This part is a mowing rover's bumper and the wall round its blades. x is from the centre line, y ahead of the front axle.

- Two cutters turn at x = ±75.5, y = 140. Their blades sweep a radius of 74.6 mm. Blade tops are 7.2 mm below this part's top face, undersides 8 mm.
- The 90 mm cutter discs must come out downwards.
- A fixed 40 mm column at (0, 122) reaches 4 mm below the top face.
- No more than 10 mm from blade circle to outer edge at the sides.
- Six M5 standoffs carry it from a plate above, at (±122, 104), (±112, 184) and (±42, 194).
- A guard hangs below on M4 screws at (±30, 210), (±106, 63) and (0, 63).
- Front tyres begin at x = ±146 and reach y = 92.
- It meets trunks at 0.25 m/s with 23 kg behind it, and stops struck stones.
- 200 a year.

A wall is needed all round the blades, but a curved rim is hard to fold, and welding one on would warp thin sheet. So I start from 10 mm aluminium plate and mill the underside 7 mm deep. That leaves a 3 mm skin, 4.2 mm above the blades, and a closed lip that reaches 2 mm below them.

- The recess is 78.5 mm in radius about each cutter, 3.9 mm clear of the tips. The lip is only 3 mm thick at the sides, where x = 157, so the blades' circle passes within 7 mm of the edge.
- The front is gently bowed with 56 mm corners, so trunks slide off. Behind y = 105 the sides slant in at 45° past the tyres.
- 96 mm openings let the discs out. The middle is open for the column.
- Standoffs are pressed into the skin. The guard's threads are blind, in the full 10 mm, so the top stays plain.

Laser cutting gives the outline, and milling the recess.

The part in CadQuery (millimetres):

```python
"""Shield. Here y runs backward, so what lies ahead of the front axle has a negative y; z = 0 is the underside."""

import cadquery as cq

COWL_BOW = 900
SHIELD_X, SHIELD_FRONT, SHIELD_T, SHIELD_CORNER, SHIELD_END = 157, -226, 10, 56, -105
SHIELD_BACK = -57  # behind SHIELD_END it slants in past the tyres, to this straight back
SHIELD_INSIDE = (106, -188, -76, 22)  # half width, front, back, corner
SHIELD_SKIN, SHIELD_LIP, DISC_WINDOW, RECESS_THROAT = 3, 3, 96, (-203, -70)  # the throat joins the two cutters' recesses
GUARD_R = 76
GUARD_EDGE, GUARD_FRONT_X, GUARD_BACK_X = 6, 30, 106  # its screws: how far inside its edge, and from the middle
GUARD_THREAD = 7.1
SHIELD_SCREWS = [(side * x, y) for x, y in ((122, -104), (112, -184), (42, -194)) for side in (1, -1)]
SHIELD_POST_D = 7.1
CUTTER_X, CUTTER_Y = 75.5, -140  # the swung blades span 300, and pass each other by 2 and the shield's lip by 4
RECESS_R = SHIELD_X - SHIELD_LIP - CUTTER_X
SIDES = (1, -1)

PITCH = {4: 0.7}  # ISO metric coarse


def bowed(half_w, front, back, corner):
    """A plate with a bowed front with wide corners, and a straight back."""
    bow = cq.Workplane(origin=(0, front + COWL_BOW, 0)).circle(COWL_BOW).extrude(SHIELD_T)
    return (
        cq.Workplane(origin=(0, back - 200, 0))
        .box(2 * half_w, 200, SHIELD_T, centered=(True, False, False))
        .intersect(bow)
        .edges("|Z").edges("<Y").fillet(corner)
    )


CUTTERS = [(side * CUTTER_X, CUTTER_Y) for side in SIDES]
GUARD_SCREWS = [*[(side * GUARD_FRONT_X, CUTTER_Y - GUARD_R + GUARD_EDGE) for side in SIDES], *[(k * GUARD_BACK_X, SHIELD_BACK - GUARD_EDGE) for k in (1, 0, -1)]]


def shield_plate():
    half_w, front, back, corner = SHIELD_INSIDE
    inside = bowed(half_w, front, back, corner).edges("|Z").edges(">Y").fillet(corner)
    windows = cq.Workplane().pushPoints(CUTTERS).circle(DISC_WINDOW / 2).extrude(SHIELD_T)
    return (
        bowed(SHIELD_X, SHIELD_FRONT, SHIELD_BACK, SHIELD_CORNER)
        .edges("|Z").edges(">Y").chamfer(SHIELD_BACK - SHIELD_END)
        .edges("|Z").filter(lambda e: e.Center().y > SHIELD_END - 1).fillet(5)
        .cut(inside)
        .cut(windows)
    )


def shield_recess():
    front, back = RECESS_THROAT
    depth = SHIELD_T - SHIELD_SKIN
    throat = cq.Workplane(origin=(0, front, 0)).box(2 * CUTTER_X, back - front, depth, centered=(True, False, False))
    return (
        cq.Workplane()
        .pushPoints(CUTTERS)
        .cylinder(depth, RECESS_R, centered=(True, True, False))
        .union(throat)
    )


screw_holes = cq.Workplane().pushPoints(SHIELD_SCREWS).circle(SHIELD_POST_D / 2).extrude(SHIELD_T)

# blind, so the shield's top stays plain
guard_threads = cq.Workplane().pushPoints(GUARD_SCREWS).circle(4 / 2).extrude(GUARD_THREAD)
guard_cores = cq.Workplane().pushPoints(GUARD_SCREWS).circle((4 - PITCH[4]) / 2).extrude(GUARD_THREAD + 2 * PITCH[4])

result = (
    shield_plate()
    .cut(shield_recess())
    .cut(screw_holes)
    .cut(guard_threads)
    .cut(guard_cores)
)
```
